In a wearable knee drive, an air muscle pulls a 3 mm stainless wire rope by a stopper fixed on the rope's end. The stopper slides 78 mm in a pipe of 10 mm bore. Under load it bears against a gland of 7075-T6 aluminium with a 4.2 mm hole for the rope, at up to 1,750 N.

When the rope goes slack, a compression spring between gland and stopper draws it back. The spring is 9 mm outside, of 0.6 mm wire with 32 active coils and closed ends, and it must never be crushed solid. The rope may measure up to 8% over its nominal thickness. The pipe will be cut to suit the stopper, and ten are needed a year.

A swaged sleeve grips wire rope without a knot or clamp, and 304 stainless is ductile enough to swage and matches the rope. The bore is 3.5 mm, because a rope 8% oversize measures 3.24.

The spring's 32 coils and closed ends stack to about 20 mm. A 30 mm nose inside the spring therefore reaches the gland first, and gives ten rope diameters of grip. At 6.2 mm it passes freely through the spring's 7.8 mm inside. As turned, its face puts 1,750 N on 10.8 mm² of gland, or 162 MPa. Swaging narrows the nose to about 5.6 mm and its face to about 5.0, which leaves 5.8 mm² and about 300 MPa. The gland's 7075-T6 yields near 500 MPa, so it bears this too.

Behind it a head, 9.6 mm across and 3 mm long, seats the spring and guides the stopper with 0.2 mm a side. The blank is drilled first, then turned against a centre in the bore.

The part in CadQuery (millimetres):

```python
"""Rope stopper. Swaged on the rope. Its nose, at Z = 0, meets the gland before the spring goes solid."""

import cadquery as cq

ROPE_D = 3
STOPPER_NOSE_D, STOPPER_NOSE_L, STOPPER_D, STOPPER_HEAD = 6.2, 30, 9.6, 3

STOPPER_BORE = ROPE_D + 0.5  # before swaging: rope to EN 12385-4 is up to 8% thicker than its name

back = -STOPPER_NOSE_L - STOPPER_HEAD
result = (
    cq.Workplane("XY", origin=(0, 0, back))
    .circle(STOPPER_D / 2)
    .extrude(STOPPER_HEAD)
    .faces(">Z")
    .chamfer(0.3)
    .faces(">Z")
    .workplane()
    .circle(STOPPER_NOSE_D / 2)
    .extrude(STOPPER_NOSE_L)
    .faces(">Z")
    .chamfer(0.3)
    .faces(">Z")
    .workplane()
    .hole(STOPPER_BORE)
)
```
